- A steel guide roller in an aluminium clamp body needs a hard face to bear on while the clamp locks.
- Datum: the roller's line of travel, which is vertical. The roller is 9 mm in diameter and 7 long, and needs 0.02 mm of clearance to the face.
- It runs on the face for its last 8 mm of travel and stops 2.65 mm above the pocket's middle, pressing with 1,190 N.
- Pocket: upright, round-ended, 6 wide and 11 high, with its middle 5.7 mm behind the datum. It is open toward the roller.
- Its depth is 6.1 mm, from a cover to the arm's slot, into which nothing may fall. Next to the cover it is 13 high for a depth of 2.
- The pocket is anodised. Yearly need: 1,500.

Line contact with the roller gives about 1.3 GPa, far too much for the aluminium body. 16MnCr5 is milled, then case-hardened and ground on the running face.

The section is the pocket's round-ended shape with a flat cut along one side, 4.52 mm from the roller's line. This leaves 4.2 mm of steel in front of the pocket's back, which takes the load at an average of about 18 MPa. The round ends reach past the pocket's widest point and key the track in place.

It is 0.15 mm shorter than the pocket is high, for the anodising and for distortion in the quench. Retaining compound fills the gap. A collar 2 mm thick sits in the wider mouth under the cover, so the track can't slip through into the arm's slot.

The part in CadQuery (millimetres):

```python
"""Track. The origin is the pocket's middle, at the cover and 5.7 mm behind the roller's line.

x points away from the roller, y is vertical, and z runs from the cover toward the arm's slot.
"""

import cadquery as cq

edge_break = 0.3
roller_d = 9
roller_gap = 0.02  # between a roller and its track
track_w, track_h, track_l = 6, 11, 6  # the round ends key the track into its pocket
track_x = 5.7
track_face = roller_d / 2 + roller_gap
track_play = 0.15  # on its height: room for the anodising and the quench, filled with retaining compound
collar_h, collar_l = 13, 2  # the track lies on its collar, under the cover

section = cq.Workplane("XY").slot2D(track_h - track_play, track_w, 90).extrude(track_l)
collar = cq.Workplane("XY").slot2D(collar_h - track_play, track_w, 90).extrude(collar_l)
envelope = (
    cq.Workplane("XY")
    .box(track_w, collar_h, track_l, centered=(False, True, False))
    .translate((track_face - track_x, 0, 0))  # running face
)

track = (
    section.union(collar)
    .intersect(envelope)
    .faces("<Z or >Z")
    .edges()
    .chamfer(edge_break)
)

result = track
```
